Please draw the pin on which a levelling link of our palletizing robot swings. It stands out of a cast-iron eye at one end only.

Distances are from the eye's outer face, where the pin goes in:
- 0 to 64: the eye, bored 45
- 67 to 131: the link
- 69 to 77: a lip seal for a 45 mm shaft, turning with the link
- 83 to 121: two taper bearings of 40 mm bore, whose inner rings must be clamped together on the pin

The outer face is milled flat at least 84 across. The link pulls sideways with 6 kN at rest and up to 10 kN when moving. The pin must not turn in the eye, and it must come out again for service. There are two per robot, so 400 a year.

The pin is a cantilever. The bearings' middle lies 38 mm beyond the eye, so 10 kN gives 380 N m, and a 45 mm shank sees about 42 MPa. That is low for 42CrMo4, which I choose because it also hardens well where the seal lip rubs.

It is turned, then ground on shank and bearing seat. The shank runs at 45 through eye and seal, and steps down to 40 at 83 mm; that shoulder stops the inner bearing. The pin ends 0.3 mm short of the outer one, so that a washer on an M10 screw in its end clamps the rings and not the pin. By normal tolerance each inner ring may be 0.12 mm narrow, the pair 0.24; were the pin only 0.1 mm short, the washer could land on it with the rings up to 0.14 mm loose. From shoulder to end it is 37.7 ± 0.05, so even the longest pin, 37.75, stays below the narrowest pair, 37.76.

A head 76 across and 8 thick fits on the milled face. Six M5 screws through it keep the pin from turning or creeping out. The shank slides in its bore, so once these and the end washer are removed, the pin can be pressed out of the bearing rings.

The model, in FreeCAD:

```python
"""Level pin."""

import math
import FreeCAD as App
import Part
from FreeCAD import Vector


def polar(radius, angle):
    return radius * math.cos(math.radians(angle)), radius * math.sin(math.radians(angle))


# ISO 261, ISO 273, ISO 4762
M5_CLEAR, M5_COUNTERBORE = 5.5, 10
M10_PITCH, M10_DRILL = 1.5, 8.5
BEARING_BORE, BEARING_WIDTH = 40, 19  # 32008: ISO 355, by the data sheets
DEBURR = 0.4
SLIP = 0.04
SEAT_FIT = 0.016


def turned(profile):
    """A solid about z from its half section (radius, z)."""
    points = [Vector(r, 0, z) for r, z in profile]
    face = Part.Face(Part.makePolygon(points + points[:1]))
    return face.revolve(Vector(0, 0, 0), Vector(0, 0, 1), 360)


CAP_SPIGOT = 10
EYE_HALF = 32
PIN_SEAT, PIN_HEAD, GAP = 45, 8, 3  # levelling pins; GAP lies between a link and what carries it
GRIP, HEAD, CIRCLE, COUNT = 2 * EYE_HALF, 76, 60, 6
PIN_SHORT = 0.3  # the pair of inner rings may be 0.24 narrow, and the washer must still clamp them
EDGE = 0.5
SUNK = 5
THREAD_DEPTH = 24


def levelling_pin():
    """z = 0 is under its head; the seal runs on its thick part."""
    pin_end = GRIP + GAP + 2 * EYE_HALF - CAP_SPIGOT
    shoulder, end = pin_end - 2 * BEARING_WIDTH, pin_end - PIN_SHORT
    seat = (BEARING_BORE + SEAT_FIT) / 2
    thick = (PIN_SEAT - SLIP / 2) / 2
    head = HEAD / 2

    # M10 thread in the end, with its tap drill
    major, core = 10 / 2, M10_DRILL / 2
    thread_end = -end + THREAD_DEPTH
    drill_end = thread_end + 3 * M10_PITCH
    point = math.tan(math.radians(31))  # a drill's 118 degree point

    pin = turned([
        (major, -end), (seat - EDGE, -end), (seat, -end + EDGE), (seat, -shoulder),
        (thick - EDGE, -shoulder), (thick, -shoulder + EDGE), (thick, 0),
        (head - EDGE, 0), (head, EDGE), (head, PIN_HEAD - EDGE), (head - EDGE, PIN_HEAD),
        (0, PIN_HEAD), (0, drill_end + point * core),
        (core, drill_end), (core, thread_end), (major, thread_end),
    ])

    # counterbored M5 screw holes through the head
    clear, wide = M5_CLEAR / 2, M5_COUNTERBORE / 2
    hole = turned([
        (0, -1), (clear, -1), (clear, PIN_HEAD - SUNK), (wide, PIN_HEAD - SUNK),
        (wide, PIN_HEAD - DEBURR), (wide + DEBURR, PIN_HEAD), (0, PIN_HEAD),
    ])
    holes = [hole.translated(Vector(*polar(CIRCLE / 2, 360 * k / COUNT), 0)) for k in range(COUNT)]
    return pin.cut(holes)


result = levelling_pin()
Part.show(result)
```
